Lead note on the body-side half of a toy robot's left forearm: 100,000 a year, posed by hand, with 70 N pulls at the fingertips, 41 mm from the elbow.

The datum is the elbow axis on the forearm's seam; x runs to the wrist. The upper arm ends in an eye, 11.6 mm in diameter and 6.2 thick, centred on the seam. Behind the eye, the arm's block is 12 mm wide and stops 6.3 mm from the elbow axis. On this half's side the eye holds a rubber ring of 1.2 mm cord in a recess 0.75 deep and 7.8 across. The ring must be squeezed by about a fifth to give friction. The outer half has a post through the eye that ends 3.3 mm past the seam, and a screw boss at x = 13 ending at the seam. The hand's 9.4 mm journal runs from x = 20.2 to 23.1, with an 11.8 mm flange inboard of it, and carries a friction ring of 1 mm cord in a groove 8 mm across at its floor. The elbow bends 85° forward and 74° back.

The ring fixes the main dimension. A knuckle face 3.3 mm from the seam leaves 0.2 mm beside the eye, so the 1.2 mm cord sits in 0.95 mm, a squeeze of 21 %. The outer half's post ends at the same plane, so the screw clamps plastic to plastic and can't change the friction.

The knuckle is round and as wide as the eye, so the elbow looks like one barrel. The shell hugs the eye with 0.3 mm of play at the knuckle, which the draft opens to 0.5 at the seam, and starts further from the axis on the crook side, to make room for the arm's block in the forward bend.

At the wrist, a half bore of 9.6 mm in an end wall about 2.6 mm thick traps the hand's flange. It leaves the journal's ring 0.8 mm for its 1 mm cord, a squeeze of 20 %. Both screw heads are sunk from this side onto 1.5 mm of plastic. The well at x = 13 reaches 0.8 mm past the seam round the boss and aligns the halves. I mould it in ABS, in a two-plate tool.

CAD program (build123d, mm):

```python
"""Left forearm inner."""

import math
from bisect import bisect
from functools import cache
from itertools import accumulate
from build123d import *

WALL = 1.5
DRAFT = 1.5  # shells
RIB_DRAFT = 0.7  # bosses and ribs
FIT_DRAFT = 0.55  # pilot holes, bearings and seats
SHUT = 3  # openings, where steel shuts on steel
GAP = 0.1
PILOT_D, PILOT_DEPTH, CLEAR_D = 1.9, 7.4, 2.5
BOSS_D, WELL_D, WELL_BORE = 4.6, 7.0, 4.8
SEAT = 1.5  # plastic under a screw's head
SPIGOT = 0.8  # a boss enters its well this far, and so locates the halves
HINGE_PLAY = 0.2
BARREL_R, BARREL_TOP, BARREL_EDGE, BARREL_PLAY = 5.8, 9.4, 0.9, 0.3  # the link's eye and the forearm's two knuckles make one barrel
EYE_T = 6.2
POST_D = 4.8
KNUCKLE_NECK = 6.4
KNUCKLE_MARK = 3.9
KNUCKLE_BORE = 5.7
FOREARM_L, FOREARM_SCREW = 23, 13
FOREARM = [(FOREARM_L, 0, 7), (FOREARM_L, 4.5, 7), (FOREARM_L, 10, 4), (19.5, 12.4, 3.6), (13.5, 12.3, 3.6), (7, 11.4, 3.8), (4.8, 5, 4.6),
           (4.4, 0, 4.8), (4.2, -5, 4.6), (3.6, -10, 3.8), (9.5, -13, 3.6), (17, -12.8, 3.6), (FOREARM_L, -10, 4),
           (FOREARM_L, -4.5, 7)]  # the crook is on +y
FOREARM_DEEP = [(3, 10.6), (10, 11.1), (16, 10.6), (20, 9.3), (24, 7.4)]
FOREARM_PANEL = [(7.5, -4.5, 1), (21, -3, 1), (21, 3, 1), (10.5, 4.2, 1)]
WRIST_R = 4.8
WRIST_FLANGE = 5.9
WRIST_L = 2.8


def tan(degrees):
    return math.tan(math.radians(degrees))


def polar(r, degrees):
    return r * math.cos(math.radians(degrees)), r * math.sin(math.radians(degrees))


def oblong(x, y, length, width, r=0):
    return [(x + a * length / 2, y + b * width / 2, r) for a, b in ((-1, -1), (1, -1), (1, 1), (-1, 1))]


def outline(corners, z=0.0, inset=0.0):
    """A wire through corners (x, y, radius), drawn in by inset."""
    ring = [(Vector(x, y, z), r) for x, y, r in corners]
    if sum(a.cross(b).Z for (a, _), (b, _) in zip(ring, ring[1:] + ring[:1])) < 0:
        ring.reverse()
    turns = []
    for (a, _), (p, r), (b, _) in zip(ring[-1:] + ring, ring, ring[1:] + ring[:1]):
        u, v = (p - a).normalized(), (b - p).normalized()
        bend = math.atan2(u.cross(v).Z, u.dot(v))
        if abs(bend) < 1e-6:
            continue
        inward = Vector(-u.Y - v.Y, u.X + v.X).normalized()
        p += inward * (inset / math.cos(bend / 2))
        r = max(r - math.copysign(1, bend) * inset, 0.15) if r else 0
        leg = r * math.tan(abs(bend) / 2)
        turns.append((p - u * leg, p + inward * math.copysign(r / math.cos(bend / 2) - r, bend), p + v * leg))
    edges = []
    for (a, m, b), (c, _, _) in zip(turns, turns[1:] + turns[:1]):
        if (a - b).length > 1e-6:
            edges.append(Edge.make_three_point_arc(a, m, b))
        edges.append(Edge.make_line(b, c))
    return Wire(edges)


def drafted(corners, z0, z1, draft=RIB_DRAFT, inset=0.0, level=None):
    """A prism from z0 to z1 that narrows toward z1; it has its drawn size at level (z0 if left out)."""
    level = z0 if level is None else level
    lean = tan(draft) * math.copysign(1, z1 - z0)
    if not draft:
        return Solid.extrude(Face(outline(corners, z0, inset)), (0, 0, z1 - z0))
    return Solid.make_loft([outline(corners, z, inset + lean * (z - level)) for z in (z0, z1)], ruled=True)


def turned(profile, at=(0, 0, 0), along=(0, 0, 1)):
    """A solid of revolution from (radius, length) points; a profile that ends off the axis is closed on it."""
    points = [(0, profile[0][1])] * bool(profile[0][0]) + list(profile) + [(0, profile[-1][1])] * bool(profile[-1][0])
    plane = Plane((*at, 0)[:3], x_dir=(0.6, 0.8, 0) if along[2] else (0, 0, -1), z_dir=along)
    face = Face(Wire.make_polygon([plane.from_local_coords((r, 0, h)) for r, h in points]))
    return Solid.revolve(face, 360, Axis(plane.origin, plane.z_dir))


def pin(at, d, z0, z1, draft=RIB_DRAFT):
    """A round of diameter d at z0 that widens toward z1."""
    return turned([(d / 2, z0), (d / 2 + abs(z1 - z0) * tan(draft), z1)], at[:2])


def below(z=0.0):
    return Solid.make_box(400, 400, 100, Plane((-200, -200, z - 100)))


def table(rows, x):
    """A smooth curve through rows (x, value)."""
    k = min(max(bisect([r[0] for r in rows], x) - 1, 0), len(rows) - 2)
    slope = lambda i: (rows[min(i + 1, len(rows) - 1)][1] - rows[max(i - 1, 0)][1]) / (rows[min(i + 1, len(rows) - 1)][0] - rows[max(i - 1, 0)][0])
    (x0, a), (x1, b) = rows[k], rows[k + 1]
    h, t = x1 - x0, (x - x0) / (x1 - x0)
    return (1 + 2 * t) * (1 - t) ** 2 * a + t * (1 - t) ** 2 * h * slope(k) + t * t * (3 - 2 * t) * b + t * t * (t - 1) * h * slope(k + 1)


def rounded(full, c, s):
    """Where the ray (c, s) meets the unit superellipse. full: 2 a circle, 20 nearly a square."""
    r = (c ** full + s ** full) ** (1 / full)
    return c / r, s / r


def quadrant(full, wide, high, count):
    """Points on a quarter superellipse, from (1, 0) nearly to (0, 1), closer where it turns."""
    on = lambda k: rounded(full, *polar(1, 89 * k / 400))
    fine = [on(k) for k in range(401)]
    heading = [math.atan2(h ** (full - 1) / high, s ** (full - 1) / wide) for s, h in fine]
    steps = [math.hypot((b[0] - a[0]) * wide, (b[1] - a[1]) * high) + (v - u) * (wide + high) / 7
             for a, b, u, v in zip(fine, fine[1:], heading, heading[1:])]
    run = [0, *accumulate(steps)]
    spots = [(min(bisect(run, d := run[-1] * k / (count - 1)) - 1, 399), d) for k in range(count)]
    return [on(i + (d - run[i]) / steps[i]) for i, d in spots]


def dome(corners, middle, depth, wall=0.0, rings=16, per=3):
    """A half shell's body, lofted from its rim on z = 0 to its crown. corners: (x, y, fullness), the control points of the rim,
    counter-clockwise; depth(x, y): the crown. With a wall it is the room inside, and reaches past the parting."""
    rim = []
    for i in range(len(corners)):
        for t in (k / per for k in range(per)):
            weights = ((1 - t) ** 3, 3 * t ** 3 - 6 * t * t + 4, -3 * t ** 3 + 3 * t * t + 3 * t + 1, t ** 3)
            rim.append([sum(w * corners[(i + j - 1) % len(corners)][c] for j, w in enumerate(weights)) / 6 for c in range(3)])
    slope = lambda f, x, y: (f(x + 0.5, y) - f(x - 0.5, y), f(x, y + 0.5) - f(x, y - 0.5))
    crown = lambda x, y: depth(x, y) - wall * math.hypot(1, *slope(depth, x, y))
    centre, ribs, past = Vector(*middle), [], 0.2 * (wall > 0)
    top, (gx, gy) = crown(*middle), slope(crown, *middle)
    for before, (x, y, full), after in zip(rim[-1:] + rim, rim, rim[1:] + rim[:1]):
        out = Vector(after[1] - before[1], before[0] - after[0]).normalized()
        spoke = Vector(x, y) - out * wall - centre
        rib, rise = [], crown(*tuple(centre + spoke)[:2])
        for s, h in quadrant(full, spoke.length, rise, rings):
            p = centre + spoke * (s * (1 - h * rise * tan(DRAFT) / spoke.dot(out)))
            rib.append(p + Vector(0, 0, h * crown(p.X, p.Y) - past * (1 - h)))
        rib[-1] = Vector(p.X, p.Y, top + gx * (p.X - centre.X) + gy * (p.Y - centre.Y))
        ribs.append(rib)
    curves = [Wire([Edge.make_spline(rib, parameters=list(range(rings)))]) for rib in ribs]
    skin = Shell.make_loft(curves + curves[:1])
    ends = [Face(Wire([edge])) for edge in skin.edges() if edge.is_closed]
    return Solid(Shell(skin.faces() + ends)).fix()


def boss(at, end, top=40):
    """The boss that a screw cuts into: its end is chamfered, to enter a well."""
    return turned([(BOSS_D / 2 - 0.3, end), (BOSS_D / 2, end + 0.3), (BOSS_D / 2 + (top - end) * tan(RIB_DRAFT), top)], at[:2])


def pilot(at, end, depth=PILOT_DEPTH):
    return turned([(PILOT_D / 2 + 0.3, end - 1), (PILOT_D / 2 + 0.3, end), (PILOT_D / 2, end + 0.3),
                   (PILOT_D / 2 - depth * tan(FIT_DRAFT), end + depth)], at[:2])


def well(at, end, top=40):
    """The tube that sinks a screw's head down to a boss which ends at end."""
    return pin(at, WELL_D, end - SPIGOT, top)


def well_bore(at, end, top=40):
    r = BOSS_D / 2 + GAP / 2
    return turned([(r + 0.3, end - SPIGOT - 0.1), (r, end - SPIGOT + 0.3), (r, end), (CLEAR_D / 2, end), (CLEAR_D / 2, end + SEAT),
                   (WELL_BORE / 2, end + SEAT), (WELL_BORE / 2 + (top - end) * tan(RIB_DRAFT), top)], at[:2])


def overhang(solids):
    """What reaches past the parting."""
    return [s for solid in solids for s in solid.intersect(below()).solids()]


def post(end, root, top):
    """A pivot post; a screw goes into its end."""
    r = lambda z: POST_D / 2 + (z - root) * tan(FIT_DRAFT)
    return turned([(r(end) - 0.3, end), (r(end), end + 0.3), (r(top), top)])


def counterbore(at, face, d=WELL_BORE):
    return turned([(CLEAR_D / 2, face - 1), (CLEAR_D / 2, face + SEAT), (d / 2, face + SEAT), (d / 2 + 0.2, face + 12)], at)


def ring_mark(r, top):
    return turned([(r + 0.6, top + 0.5), (r, top - 0.4)]).cut(turned([(r - 1.1, top + 0.6), (r - 0.4, top - 0.5)]))


@cache
def forearm_body(wall=0.0):
    return dome(FOREARM, (14, 0), lambda x, y: table(FOREARM_DEEP, x), wall, rings=18)


def knuckle_face(outer):
    return EYE_T / 2 + (0 if outer else HINGE_PLAY)


def forearm_notches(outer):
    """The seat that hugs the link's eye, and the wrist's bearing."""
    return [pin((0, 0), 2 * (BARREL_R + BARREL_PLAY), knuckle_face(outer), -1, SHUT + 0.5),
            turned([(WRIST_R, FOREARM_L - WRIST_L - 1), (WRIST_R, FOREARM_L + 1)], along=(1, 0, 0))]


def knuckle(face):
    """One end of the elbow's barrel, on a short neck."""
    with BuildPart() as p:
        add(pin((0, 0), 2 * BARREL_R, face, BARREL_TOP, -1))
        fillet(p.edges().group_by(Axis.Z)[-1], BARREL_EDGE)
        add(drafted(oblong(BARREL_R, 0, 4, KNUCKLE_NECK), face, BARREL_TOP - 0.6, 2))
    return p.part


@cache
def forearm_half(outer):
    """x runs from the elbow axis (z) to the wrist. The elbow's screw draws the inner knuckle onto the end of the outer one's post."""
    face, end, screw = knuckle_face(outer), -knuckle_face(False), (FOREARM_SCREW, 0)
    with BuildPart() as room:
        add(forearm_body(WALL))
        add(pin((0, 0), 2 * (BARREL_R + BARREL_PLAY + 1.25), -1, 15), mode=Mode.SUBTRACT)
        add(drafted(oblong(FOREARM_L - WRIST_L + 3.2, 0, 6, 2 * WRIST_FLANGE + 2.2), -1, 15, -RIB_DRAFT), mode=Mode.SUBTRACT)
        add(boss(screw, 0) if outer else well(screw, 0), mode=Mode.SUBTRACT)
    with BuildPart() as p:
        add(forearm_body())
        add(knuckle(face))
        if outer:
            add(forearm_body(-0.35).intersect(drafted(FOREARM_PANEL, 7, 14, SHUT)).solids())
        add(room.part, mode=Mode.SUBTRACT)
        add(forearm_notches(outer), mode=Mode.SUBTRACT)
        if outer:  # its knuckle is hollow round the post
            add(pin((0, 0), 2 * (BARREL_R - WALL), face, BARREL_TOP - WALL - 0.2, -1), mode=Mode.SUBTRACT)
            add(post(end, face, BARREL_TOP - 1))
            add([pilot((0, 0), end, 10.5), pilot(screw, 0, 8.5), ring_mark(KNUCKLE_MARK, BARREL_TOP)], mode=Mode.SUBTRACT)
        else:
            add(overhang([well(screw, 0)]))
            add([counterbore((0, 0), face, KNUCKLE_BORE), well_bore(screw, 0)], mode=Mode.SUBTRACT)
    return p.part


result = forearm_half(False)
```
